Between each motor and its propeller we need a piece that centres both and drives one from the other; 120 a year.

Datum: the motor's top face, on its axis. A 5 mm shaft end stands 3.5 mm above that face. Two M3 threads, 5 mm deep, lie at 7 mm either side of the axis.

The propeller's carbon hub is 22 mm across and 6 mm thick, with a 4 mm centre bore and two M3 clearance holes at 6 mm either side. A 2 mm plate lies on top of the hub, and M3 x 16 screws come down through both.

Peak torque is 1.19 N m and peak lift 45 N. The aircraft works in dripping water, so mind the contact between carbon and metal. Crews change propellers without disturbing the motor.

Concentric seats for shaft and propeller make this a turned part. I use 6061-T6, clear anodised because wet carbon would corrode bare aluminium.

The body is 22 mm across, like the hub, and 10.5 mm high. The propeller screws reach 8 mm into it, so they stop 2.5 mm short of the motor. Below, a 5 mm bore 4.5 mm deep fits over the shaft end. Above, a 3.95 mm pilot, 3 mm high, centres the propeller.

The motor screws are M3 x 10 cap screws, set at right angles to the propeller's. Their heads sit in 6 mm pockets 5 mm deep, under the hub. That leaves 4.5 mm of thread in the motor, and the propeller comes off without touching them. At peak torque each motor screw's joint takes 1.19 / 0.014 = 85 N, and each propeller screw's 99 N.

The model, in build123d:

```python
"""Hub adapter."""

import math
from build123d import *

CLEAR = {2: 2.4, 2.5: 2.9, 3: 3.4, 4: 4.5}
LEAD_IN = 0.4
SHAFT_D = 5
ADAPTER_D, ADAPTER_H, ADAPTER_BORE, ADAPTER_SINK_D, ADAPTER_SINK = 22, 10.5, 4.5, 6, 5
ADAPTER_SCREWS = [(0, -7), (0, 7)]
PILOT_D, PILOT_H, PROP_SCREWS = 4, 3, [(-6, 0), (6, 0)]  # propeller seat: two M3 at 12 round a 4 pilot
Z = Vector(0, 0, 1)


def sin(angle):
    return math.sin(math.radians(angle))


def tan(angle):
    return math.tan(math.radians(angle))


def boss(at, way, d, length, mode=Mode.ADD):
    add(Solid.make_cylinder(d / 2, length, Plane(Vector(at), z_dir=Vector(way))), mode=mode)


def bore(at, way, d, depth):
    boss(at, way, d, depth, Mode.SUBTRACT)


def sink(at, way, d):
    """A 90 degree countersink or lead-in, d across at its mouth."""
    add(Solid.make_cone(d / 2, 0, d / 2, Plane(Vector(at), z_dir=Vector(way))), mode=Mode.SUBTRACT)


def outline(points, radius=0, plane=Plane.XY):
    """A closed polygon on a plane; a point's third number rounds that corner, radius all the others."""
    area = sum(a[0] * b[1] - a[1] * b[0] for a, b in zip(points, [*points[1:], points[0]]))
    points, corners = list(points if area > 0 else points[::-1]), []
    for before, p, after in zip([points[-1], *points], points, [*points[1:], points[0]]):
        at, r = Vector(*p[:2]), p[2] if len(p) > 2 else radius
        u, v = (Vector(*before[:2]) - at).normalized(), (Vector(*after[:2]) - at).normalized()
        half = u.get_angle(v) / 2
        corners.append((at + u * r / tan(half), at + (u + v).normalized() * (r / sin(half) - r), at + v * r / tan(half)) if r else (at, at, at))
    with BuildSketch() as sketch:
        with BuildLine():
            for (start, middle, end), following in zip(corners, corners[1:] + corners[:1]):
                if (end - start).length > 1e-6:
                    ThreePointArc(start, middle, end)
                if (following[0] - end).length > 1e-6:
                    Line(end, following[0])
        make_face()
    return plane * sketch.sketch


def turned(points):
    """Revolves a half section of (radius, z) about z."""
    revolve(outline(points, plane=Plane.XZ), Axis.Z)


def adapter_section():
    r, pilot, top = ADAPTER_D / 2, (PILOT_D - 0.05) / 2, ADAPTER_H + PILOT_H
    return [(0, top), (pilot - LEAD_IN, top), (pilot, top - LEAD_IN), (pilot, ADAPTER_H), (r - LEAD_IN, ADAPTER_H), (r, ADAPTER_H - LEAD_IN), (r, 0), (0, 0)]


with BuildPart() as adapter:
    turned(adapter_section())
    bore((0, 0, 0), Z, SHAFT_D, ADAPTER_BORE)
    sink((0, 0, 0), Z, SHAFT_D + 2 * LEAD_IN)
    for x, y in ADAPTER_SCREWS:
        bore((x, y, 0), Z, CLEAR[3], ADAPTER_H)
        bore((x, y, ADAPTER_H), -Z, ADAPTER_SINK_D, ADAPTER_SINK)
    for x, y in PROP_SCREWS:
        bore((x, y, 0), Z, 3, ADAPTER_H)

result = adapter.part
```
